A servo folds the four arms of a quadcopter through this gear, which turns 52° and pushes four racks at once, set at quarter turns with their pitch lines 16 mm from its axis (module 1, 20°). Measured down from the face of the servo's horn, which has eight M2.5 threads on a 22 mm circle and a boss 9.95 mm across and 2 mm high, a plate with a 26.16 mm hole ends at 2.4 mm, the racks span 2.5 to 10.5 mm, and a cover lies at 10.8 mm. The drive is limited to 4.1 N m but can stall at 10.6 N m; the teeth run in grease, and ten gears are needed a year.

Module 1 on a 16 mm pitch radius gives 32 teeth. Four divides that number, so all four racks mesh alike and can be the same piece.

At 4.1 N m each rack takes 64 N. On a 6 mm face that bends a tooth with about 64/(6 × 0.36) = 30 MPa, and a stall with 77 MPa. Aluminium 6061 bears both while the racks share the load evenly. But a rack that jams can take the whole torque: 256 N and 119 MPa at 4.1 N m, and 663 N and 307 MPa at a stall, which is more than the 276 MPa at which 6061-T6 yields. The gear must therefore be made of 7075-T6, which yields at about 500 MPa; steel would only add mass. The blank is turned, drilled and hobbed. Its bare teeth slide on bare aluminium racks, so they depend on the grease, and their wear is still to be tested.

A 26 mm hub reaches up through the plate to the horn, and a 10 mm bore centres on the boss. The whole gear is 9 mm high, which leaves 0.4 mm between the 1.4 mm screw heads and the cover. A cup 16.5 mm wide takes out metal from below and leaves a 3 mm web around the bore.

The part in build123d (millimetres):

```python
"""Centre gear. Its bore centres on the horn's boss, and the horn's eight screws pass through it.

Its lower face is at z = 0, and the horn's face at z = 9.
"""

import math
from build123d import *

LEAD_IN = 0.3
MODULE, PRESSURE = 1, 20
PITCH, ADDENDUM, DEDENDUM = math.pi * MODULE, MODULE, 1.25 * MODULE
GEAR_TEETH = 32
GEAR_BACKLASH = 0.05
GEAR_FACE, GEAR_H, GEAR_HUB_D, GEAR_CUP_D, GEAR_WEB, GEAR_BORE, GEAR_SCREW_HOLE = 6, 9, 26, 16.5, 3, 10, 2.7
HORN_CIRCLE = 22
HORN_SCREWS = 8
UP = (Align.CENTER, Align.CENTER, Align.MIN)


def polar(radius, degrees):
    return radius * math.cos(math.radians(degrees)), radius * math.sin(math.radians(degrees))


def tooth_flank(teeth):
    """Radius and half angle of an involute tooth at its base circle, pitch circle and tip."""
    pitch_r = teeth * MODULE / 2
    base_r = pitch_r * math.cos(math.radians(PRESSURE))
    involute = lambda r: math.tan(a := math.acos(base_r / r)) - a
    return [(r, math.degrees((PITCH / 2 - GEAR_BACKLASH) / (2 * pitch_r) + involute(pitch_r) - involute(r))) for r in (base_r, pitch_r, pitch_r + ADDENDUM)]


def gear_outline(teeth):
    flank, root_r, step = tooth_flank(teeth), teeth * MODULE / 2 - DEDENDUM, 360 / teeth
    (base_r, base), _, (tip_r, tip) = flank
    with BuildSketch() as outline:
        with BuildLine():
            for middle in (k * step for k in range(teeth)):
                for side in (-1, 1):
                    Line(polar(root_r, middle + side * base), polar(base_r, middle + side * base))
                    ThreePointArc(*(polar(r, middle + side * half) for r, half in flank))
                ThreePointArc(*(polar(tip_r, middle + side * tip) for side in (-1, 0, 1)))
                ThreePointArc(*(polar(root_r, middle + a) for a in (base, step / 2, step - base)))
        make_face()
    return outline.sketch


with BuildPart() as gear:
    extrude(gear_outline(GEAR_TEETH), GEAR_FACE, dir=(0, 0, 1))
    Cylinder(GEAR_HUB_D / 2, GEAR_H, align=UP)
    Cylinder(GEAR_CUP_D / 2, GEAR_H - GEAR_WEB, align=UP, mode=Mode.SUBTRACT)
    with Locations((0, 0, GEAR_H)):
        CounterSinkHole(GEAR_BORE / 2, GEAR_BORE / 2 + LEAD_IN, GEAR_H, 90)
        with PolarLocations(HORN_CIRCLE / 2, HORN_SCREWS):
            Hole(GEAR_SCREW_HOLE / 2)

result = gear.part
```
